In a small electric motor the rear bearing has to slide lengthwise as the parts warm up. It sits in the hub of a die-cast aluminium shield, and this part is the surface that it slides on.

- Bearing: steel outer ring, 40 mm in diameter and 12 mm wide. It stands from 2.1 to 14.1 mm inside the hub's mouth, and is pushed in from there.
- A wave washer, 39.6 mm in diameter, fills the next 1.9 mm and pushes on the bearing with 70 N.
- The hub is 52 mm outside and needs at least 3 mm of cast metal round this part.
- Load: 90 N sideways, in a fixed direction.
- The hub runs up to 80 K above the temperature at assembly. The bearing's play may not grow with it.
- Needed: 12,000 a year.

An aluminium seat would grow away from the bearing: 40 mm x 11 µm/m K x 80 K = 0.035 mm, more than the play it starts with. A mild steel ring by itself grows with the bearing, but here it would be squeezed by aluminium that eases its grip as it warms. The walls' stiffnesses, 2.5 mm x 210 GPa = 525 for steel and 3.5 mm x 71 GPa = 249 for aluminium, share out the difference: the bore would open by 249 / (249 + 525) x 0.035 mm = 0.011 mm.

So the play would still grow, from 0.02 to 0.031 mm, and a mild steel ring would miss the brief by that 0.011 mm. A smaller bore would start with less play, but the play would grow as much. The ring is therefore made of Invar, a steel with 36% nickel.

Invar grows by 1.5 µm/m K, against 12 for the bearing and 23 for aluminium. By itself the ring would fall behind the bearing by 40 mm x 10.5 µm/m K x 80 K = 0.0336 mm. Its wall's stiffness is 2.5 mm x 141 GPa = 353, so the aluminium's easing grip opens the bore by 249 / (249 + 353) x 40 mm x 21.5 µm/m K x 80 K = 0.0285 mm. The play then shrinks by 0.005 mm, from 0.02 to 0.015 mm, and the bearing still slides.

The bore is 40.02 mm, which lets the bearing slide. It is finished to between 40.01 and 40.03 mm, so that even the smallest bore leaves 0.01 - 0.005 = 0.005 mm of play when hot. A loose fit is safe here because the load doesn't turn with the shaft, so it doesn't drive the outer ring round.

At 16 mm the ring covers both the bearing and the washer behind it, and neither meets a joint between steel and aluminium. The mouth has a 1 mm long lead-in, which ends before the bearing's place at 2.1 mm.

The outside is 45 mm. That gives a 2.5 mm wall and leaves 3.5 mm of aluminium in the hub. The ring is turned from tube, with its bore left 0.5 mm small, and cast into the shield, whose metal shrinks tight round it. Cooling through some 300 K would squeeze a finished bore in mild steel by about 0.04 mm, twice the bearing's play, and one in Invar by more, so the bore and its lead-in are finished in the casting.

Aluminium doesn't bond to steel, and a smooth ring could turn or creep out. So the outside gets a knurl of 1 mm pitch before the ring is cast in. The program draws it smooth.

CAD program (build123d, mm):

```python
"""Seat ring, of Invar. The hub's mouth is at z = 0, and the ring reaches into the hub toward -z. The knurl outside, of 1 mm pitch, is drawn smooth."""

from build123d import *

CHAMFER = 0.5
BEARING_D = 40
SEAT_R = BEARING_D / 2 + 0.01
SEAT_RING_D = 45
SEAT_RING_L = 16


def turned(points, radius=0, corners=(), mode=Mode.ADD):
    """Revolves an outline of (radius, z) points about z; the points numbered in corners are rounded."""
    with BuildSketch(Plane.XZ) as section:
        Polygon(*points, align=None)
        if corners:
            fillet([section.vertices().sort_by_distance(points[i])[0] for i in corners], radius)
    revolve(section.sketch, Axis.Z, mode=mode)


bore = 2 * SEAT_R
diameter = SEAT_RING_D
length = SEAT_RING_L

with BuildPart() as ring:
    turned([(bore / 2 + CHAMFER, 0), (diameter / 2, 0), (diameter / 2, -length), (bore / 2, -length), (bore / 2, -2 * CHAMFER)])

result = ring.part
```
